Medicine rides on a serving robot above the food. Design what it stands on: about six cartons and small bottles, up to 100 mm tall and 1 kg in all, on a floor of at least 225 × 140 mm. They must not slide off when the robot brakes.

From the robot's axis, y to the rear:

- a 20 mm square post ends at y = −90, z = 500, tapped M5;
- a bracket 20 mm wide on the mast has its top at z = 500 and an M5 clearance hole at y = 42;
- the mast's front face is at y = 60, and cables run in its grooves.

A leaking bottle must not wet the mast, nor leave a pool round the packs. The whole 10 N may stand at one edge. It is wiped daily. Ten a year.

The load is small, but liquid has to be kept away from the mast and the food. I fold a shallow box, 264 × 166 × 40 mm, from 3 mm 5052, weld its corners shut and powder coat it yellow.

The rear rim runs unbroken in front of the mast, with no notch for it, and so stands between a leak and the cables. The folds need open corners. Left open at the foot, three of the four would stand over the dishes 200 mm below, and medicine would drip into the food. So I weld them shut up to the top of the rims, with a piece let into each 6 × 6 mm opening at the foot and dressed to the bends.

The floor is level, so a leak stays in the tray as a pool. To keep the packs out of it, they stand on a loose perforated plate of 3 mm polypropylene, 250 × 152 mm, on 5 mm feet, which lifts out for wiping. On the flat floor of 252 × 154 mm, 100 ml stands 2.6 mm deep, below the plate. It has twelve feet, 80 × 70 mm apart; on four, 10 N in the middle would bend it down into the pool. The rims still stand 29 mm above it and keep the packs from sliding off. The plate is a piece of its own, and isn't in the model below.

Two 6 mm holes on the centreline, 132 mm apart, meet the post and the bracket. Nylon washers under the screws' heads seal them; without these a leak would reach the mast by way of the bracket. The screws have button heads, which with 1 mm washers stand 3.75 mm high and so clear the plate.

With 10 N at the side rim, 119 mm from the supports' edge, the moment is 1.2 N m. Even if only the 40 mm of sheet over both supports carried it, the stress would be 20 MPa.

The model, in CadQuery:

```python
"""Tray. Its origin is the middle of its underside, which lies at y = -23, z = 500 from the robot's axis and the floor."""

import cadquery as cq

UP = (True, True, False)
BAR = 20
FRAME_Y = 90
GUSSET_HOLE = 18
SHELF_HOLE = 6
MAST_Y = FRAME_Y - BAR
TRAY = (264, 166, 40)
TRAY_T = 3
TRAY_R = 3
TRAY_Y = MAST_Y - (BAR + TRAY[1]) / 2
TRAY_HOLES = (-FRAME_Y - TRAY_Y, MAST_Y - BAR / 2 - GUSSET_HOLE - TRAY_Y)


w, d, h = TRAY
room = (
    cq.Workplane("XY", origin=(0, 0, TRAY_T))
    .box(w - 2 * TRAY_T, d - 2 * TRAY_T, h, centered=UP)
    .faces("<Z")
    .edges()
    .fillet(TRAY_R)
)
tray = (  # folded; its corners are welded shut and dressed to the bends
    cq.Workplane("XY")
    .box(w, d, h, centered=UP)
    .faces("<Z")
    .edges()
    .fillet(TRAY_R + TRAY_T)
    .cut(room)
    .pushPoints([(0, y) for y in TRAY_HOLES])
    .circle(SHELF_HOLE / 2)
    .cutBlind(h)
)

result = tray
```
